- Shields a small power and data board on a robot's turret from stray balls, up to 1 J each.
- Datum: centre of the board's upper face.
- Board: 60 x 40 mm, on standoffs, held by M3 screws at (±26, ±16). The same screws should hold the cover and stay reachable from above.
- Plugged leads rise to about 31 mm above the board.
- Leads leave on the +y side over a width of 38 mm, and on the +x side over 18 mm.
- Plugs must be reachable once the cover is off.
- It turns with the turret in dry indoor air.
- Four a year, two on each robot.

The height comes from the leads: they need 31 mm, so the hood is 34 mm high inside with a 2 mm roof. A deep thin-walled box in fours is a printing job, and PA12 is tough enough to take a ball on a 1.6 mm wall.

If the screws went through the roof they would have to be 34 mm longer. I fold the four corners inward instead, and put a 2 mm foot in each with a 3.4 mm hole. A short screw then holds foot and board together, and a driver reaches it straight from above.

Apart from those corners the walls stand just outside the board's edge, so they cost no room on it. Two openings, 38 and 18 mm wide and 32 mm high, start at the foot of the walls. The cover therefore lifts off over plugged leads without disturbing them.

CAD program (FreeCAD, mm):

```python
"""Hub cover."""

import FreeCAD as App
import Part
from FreeCAD import Vector

CLEAR = {2.5: 2.9, 3: 3.4, 4: 4.5, 5: 5.5, 6: 6.6, 8: 9}
THIN = 2
HUB_BOARD = (60, 40)
HUB_COVER_H = 34
BOARD_EDGE = 4
COVER_WALL = 1.6
RIGHT = (1, 0, 0)
BACK = (0, 1, 0)
BOTH = (-1, 1)


def corners(w, h, at=(0, 0)):
    return [(at[0] + i * w / 2, at[1] + j * h / 2) for i in BOTH for j in BOTH]


def board_holes(size, at=(0, 0)):
    return corners(size[0] - 2 * BOARD_EDGE, size[1] - 2 * BOARD_EDGE, at)


def brick(x, y, z):
    return Part.makeBox(x[1] - x[0], y[1] - y[0], z[1] - z[0], Vector(x[0], y[0], z[0]))


def block(w, h, height, at=(0, 0)):
    """A box that stands on z = 0, centred on a point."""
    return brick((at[0] - w / 2, at[0] + w / 2), (at[1] - h / 2, at[1] + h / 2), (0, height))


def rounded_block(side, radius, height, at):
    """A square block with rounded upright edges."""
    body = block(side, side, height, at)
    upright = [e for e in body.Edges if e.BoundBox.ZLength > height / 2]
    return body.makeFillet(radius, upright)


def board_cover(size, height, openings):
    """A hood against hits, on the board's own screws; openings are (side, width, height) for the leads."""
    w, h, nook = size[0] + 2.5 * COVER_WALL, size[1] + 2.5 * COVER_WALL, 2 * BOARD_EDGE + 1
    solids = []
    for inset, tall in ((0, height + THIN), (COVER_WALL, height)):
        body = block(w - 2 * inset, h - 2 * inset, tall)
        nooks = [rounded_block(2 * (nook + inset) - 1, 2 + inset, tall, at) for at in corners(*size)]
        solids.append(body.cut(nooks))
    outer, inner = solids
    cover = outer.cut(inner)

    feet = [block(nook + 1, nook + 1, THIN, at) for at in board_holes(size)]
    cover = cover.multiFuse(feet).removeSplitter()

    cuts = [Part.makeCylinder(CLEAR[3] / 2, THIN, Vector(x, y, 0)) for x, y in board_holes(size)]
    for (i, j, _), width, high in openings:
        across = (4 * COVER_WALL, width) if i else (width, 4 * COVER_WALL)
        cuts.append(block(*across, high, (i * w / 2, j * h / 2)))
    return cover.cut(cuts).removeSplitter()


result = board_cover(HUB_BOARD, HUB_COVER_H, [(BACK, 38, HUB_COVER_H - 2), (RIGHT, 18, HUB_COVER_H - 2)])
Part.show(result)
```
